A 0.66 kg battery pack stands in a bay of a robotic mower and must not rattle as the machine bumps across a lawn. Please design what holds it down from above.

Datum: the middle of the bay's ceiling. The bay is 41 mm along x and 104 mm along y. With the hatch shut, the top of the pack lies 3 mm below the ceiling, give or take the mouldings. The battery socket is at y = 36 in the ceiling, with a flange 20 mm across, and the pack's plug has to find it freely. The bay is dry. The part stays in the mower when the pack is changed. 20,000 a year.

The gap is 3 mm and varies with the mouldings, so the part has to be springy and thicker than the gap. Foam 4 mm thick is squeezed by a quarter. It keeps pressing if the gap opens a little, and doesn't keep the hatch from closing if it shrinks.

The pad is 24 × 36 mm with 4 mm corners, which leave no sharp tip to peel. At 24 mm it stays well inside the 41 mm bay. It is glued to the ceiling with its middle at y = -12, so it ends at y = 6, 20 mm short of the socket's flange, and the plug can still move to find its way in.

A flat shape of one thickness is die cut from sheet.

The part in FreeCAD (millimetres):

```python
"""Battery pad. Foam, drawn free; the battery squeezes it from 4 to 3.
The origin is the middle of the pad's lower face; the upper face is glued to the bay's ceiling, with its middle at y = -12 there."""

import FreeCAD as App
import Part
from FreeCAD import Vector

BATTERY_PAD_T = 4

length, width, radius = 24, 36, 4

pad = Part.makeBox(length, width, BATTERY_PAD_T, Vector(-length / 2, -width / 2, 0))
upright = [e for e in pad.Edges if e.BoundBox.ZLength > BATTERY_PAD_T / 2]
pad = pad.makeFillet(radius, upright)

result = pad
Part.show(result)
```
